One half of a split gearbox, which swings to spring a robot vacuum's drive wheel, carries these neighbours, given as (rearward, upward) from the axle in mm: an 8 x 3 mm axle bush at (0, 0), starting 7.6 mm from the seam; the fixed 2 mm pin of a worm wheel at (14.5, 16.1), ending 9.5 mm from the seam; a motor 25 mm long, 20.1 mm across and 15.1 mm over its flats, its face at 24 and its axis at height 6.1, with a 6.2 mm boss on that face and a worm 7 mm across on its shaft, from 9.5 to 19.5; a 3 mm pivot pin at (42.5, −10.6); and a spring that pulls forward with up to 6 N at (38.5, 33.2). The gears have tip radii of 17.3 mm on the axle and 7.5 mm on the pin, and need grease kept in and hair kept out. The wheel brings up to 15 N, and 0.21 N m at stall, the floor plate below leaves 18.6 mm of width for both halves, and 200,000 halves are needed a year.

Every shaft position is fixed, so the outline simply wraps them: a 20 mm radius round the axle gear, a smaller round over the worm wheel and a box for the motor. The half is moulded in ABS with 1.5 mm walls. It is 9.1 mm deep, so both halves together pass the 18.6 mm gap.

Only the axle and the worm wheel's pin need more depth, so local bosses stand out there. The bush is pressed against a shoulder. The 2 mm pin is pressed 4.9 mm deep into a 1.97 mm bore, because only this half grips it. The pivot hole bears only in its outer 3 mm, which spreads the two bearing points.

A flat horn, 1.6 mm thick, rises to the spring. Even alone it sees only about 6 N x 15.5 mm / 14 mm³ = 7 MPa. Three screw lugs close the seam; their short spigots locate the other half. A window at the rear lets the motor's terminals out.

The part in CadQuery (millimetres):

```python
"""Gear housing."""

import math
import cadquery as cq

DRAFT = 1
RIB_DRAFT = 0.5
PLAY = 0.2  # behind the motor
SMALL_PILOT = 1.75
SCREW_L = 9.5
MOTOR_BOSS = 6.2
AXLE_Y = 29.5
WHEEL_R = 30
CASE_R, CASE_HALF, CASE_ROOM = 20, 9.1, 7.6  # the gear housing: bulge, half width, half width inside
AXLE_D = 4
BUSH_D = 8
BUSH_L = 3
BUSH_END = 13
PIVOT_Y = 72
PIVOT_Z = 19.4
PIVOT_D = 3
WHEEL_SPRING_Z = 63.2
WHEEL_SPRING_Y = 16
WHEEL_SPRING_L = 52
CASE_LUGS = [(-13.5, 19.5), (22.5, -10), (37, 20.2)]  # from the axle, rearward and upward
LUG_R, LUG_SEAT = 3.6, 4
PINION_TEETH, AXLE_TEETH, AXLE_MODULE, MESH_ANGLE = 12, 42, 0.8, 48
FINE_MODULE = 0.5
WORM_WHEEL_TEETH = 28
WORM_PITCH_R = 3
GEAR_PIN, GEAR_PIN_Z, GEAR_PIN_BOSS = 2, -9.5, 5
MESH = AXLE_MODULE * (PINION_TEETH + AXLE_TEETH) / 2
LAY_U, LAY_V = MESH * math.cos(math.radians(MESH_ANGLE)), MESH * math.sin(math.radians(MESH_ANGLE))
WORM_V = LAY_V - FINE_MODULE * WORM_WHEEL_TEETH / 2 - WORM_PITCH_R
DRIVE_U = 24
DRIVE_D = 20.1
DRIVE_L = 25


def disc(d, *places):
    return cq.Workplane("XY").pushPoints(places or [(0, 0)]).circle(d / 2)


def span(x0, x1, y0, y1, r=0):
    centre = cq.Workplane("XY").pushPoints([((x0 + x1) / 2, (y0 + y1) / 2)])
    rect = centre.rect(abs(x1 - x0) - 2 * r, abs(y1 - y0) - 2 * r)
    return rect.offset2D(r) if r else rect


def oval(length, w, x=0, y=0, turn=0):
    return cq.Workplane("XY").pushPoints([(x, y)]).slot2D(length, w, turn)


def merged(first, *others):
    """One flat face from overlapping outlines."""
    slab = first.extrude(-1)
    for other in others:
        slab = slab.union(other.extrude(-1))
    return cq.Workplane("XY", obj=slab.faces(">Z").val())


def drafted(profile, z0, z1, draft=DRAFT):
    """Extrudes a profile from z0 to z1, up or down, narrowing by the draft."""
    solid = profile.extrude(abs(z1 - z0), taper=draft)
    if z1 < z0:
        solid = solid.mirror("XY")
    return solid.translate((0, 0, z0))


def pilots(places, d, top, bottom):
    """Cored holes with a lead-in."""
    r = d / 2
    pilot = (
        cq.Workplane("XZ")
        .polyline([(0, top), (r + 0.35, top), (r, top - 0.35), (r, bottom), (0, bottom)])
        .close()
        .revolve(360, (0, 0, 0), (0, 1, 0))
        .val()
    )
    return cq.Workplane("XY").pushPoints(places).eachpoint(lambda loc: pilot.moved(loc))


PIVOT = (PIVOT_Y - AXLE_Y, PIVOT_Z - WHEEL_R)
HORN = (WHEEL_SPRING_Y + WHEEL_SPRING_L - AXLE_Y, WHEEL_SPRING_Z - WHEEL_R)
LAY = (LAY_U, LAY_V)

wall = CASE_HALF - CASE_ROOM
motor_r, motor_end = DRIVE_D / 2 + 0.05, DRIVE_U + DRIVE_L + PLAY
lugs = [
    oval(
        2 * LUG_R + 8,
        2 * LUG_R,
        x + 4 * math.cos(math.radians(toward)),
        y + 4 * math.sin(math.radians(toward)),
        toward,
    )
    for (x, y), toward in zip(CASE_LUGS, (-55, 125, -90))
] + [oval(15.6, 5.6, PIVOT[0], PIVOT[1] + 5, 90)]
body = merged(
    disc(2 * CASE_R),
    disc(20.4, LAY),
    span(12, motor_end + wall, WORM_V - motor_r - wall, WORM_V + motor_r + wall, 1.5),
    *lugs,
)
gears = merged(
    disc(2 * (CASE_R - wall)),
    disc(17.4, LAY),
    span(9, DRIVE_U - wall, WORM_V - 4.4, LAY_V),
)
motor = span(DRIVE_U, motor_end, WORM_V - motor_r, WORM_V + motor_r)
pin_bore, pin_mouth, pin_floor = GEAR_PIN - 0.03, 4.6, -GEAR_PIN_Z  # the pin is pressed into the housing

# horn for the spring
horn = (
    cq.Workplane("XY")
    .polyline([
        (HORN[0] - 3, CASE_LUGS[2][1] + 2.6),
        (HORN[0], HORN[1] - 3),
        (HORN[0], HORN[1] + 2.4),
        (HORN[0] + 5.6, HORN[1] + 2.4),
        (HORN[0] + 9, WORM_V + motor_r + 1),
        (HORN[0] + 1.6, WORM_V + motor_r + 1),
        (HORN[0] + 1.6, CASE_LUGS[2][1] + 2.6),
    ])
    .close()
    .extrude(-1.6)
)
horn = horn.edges(cq.selectors.NearestToPointSelector((HORN[0], HORN[1] + 2.4, -0.8))).fillet(1)
horn = horn.edges(cq.selectors.NearestToPointSelector((HORN[0] + 5.6, HORN[1] + 2.4, -0.8))).fillet(2)

half = (
    drafted(body, 0, -CASE_HALF, 0.75)
    .union(drafted(disc(BUSH_D + 3.6), -CASE_ROOM, -BUSH_END))
    .union(horn)
    .cut(drafted(gears, 0, -CASE_ROOM, 0.75))
    .cut(drafted(oval(7, 2.4, DRIVE_U - 3, -3.2, 90), 0, -CASE_ROOM, 0.75))
    .cut(drafted(motor, 0, -CASE_ROOM, RIB_DRAFT))
    .cut(
        cq.Workplane("YZ", origin=(DRIVE_U - wall - 1, WORM_V, 0))
        .circle((MOTOR_BOSS + 0.1) / 2)
        .extrude(wall + 2)
    )
    # for the motor's terminals
    .cut(drafted(span(motor_end - 1, motor_end + 4, WORM_V - 8, WORM_V + 8), 0, -3.4))
    .cut(drafted(disc(2, (HORN[0] + 2.3, HORN[1])), 0, -1.6, 0))
    # the bush lies between this shoulder and the gear
    .cut(pilots([(0, 0)], BUSH_D - 0.08, -CASE_ROOM, -(CASE_ROOM + BUSH_L)))
    .cut(drafted(disc(AXLE_D + 1.4), -BUSH_END, -CASE_ROOM))
    .cut(drafted(disc(PIVOT_D + 0.16, PIVOT), 0, -CASE_HALF, 0))
    # the pin bears near the outer face
    .cut(drafted(disc(PIVOT_D + 0.6, PIVOT), 0, -(CASE_HALF - 3)))
    # bosses for the worm wheel's pin
    .union(drafted(disc(GEAR_PIN_BOSS, LAY), -CASE_ROOM, -(pin_floor + 1)))
    .union(drafted(disc(GEAR_PIN_BOSS, LAY), -CASE_ROOM, -pin_mouth))
    .cut(pilots([LAY], pin_bore, -pin_mouth, -pin_floor))
    # spigots
    .union(drafted(disc(4.2, *CASE_LUGS), 0, 1.2, 0))
    .cut(pilots(CASE_LUGS, SMALL_PILOT, 1.2, LUG_SEAT - SCREW_L))
    .cut(drafted(disc(3.4, *CASE_LUGS), -CASE_HALF, LUG_SEAT - SCREW_L))
)

result = half
```
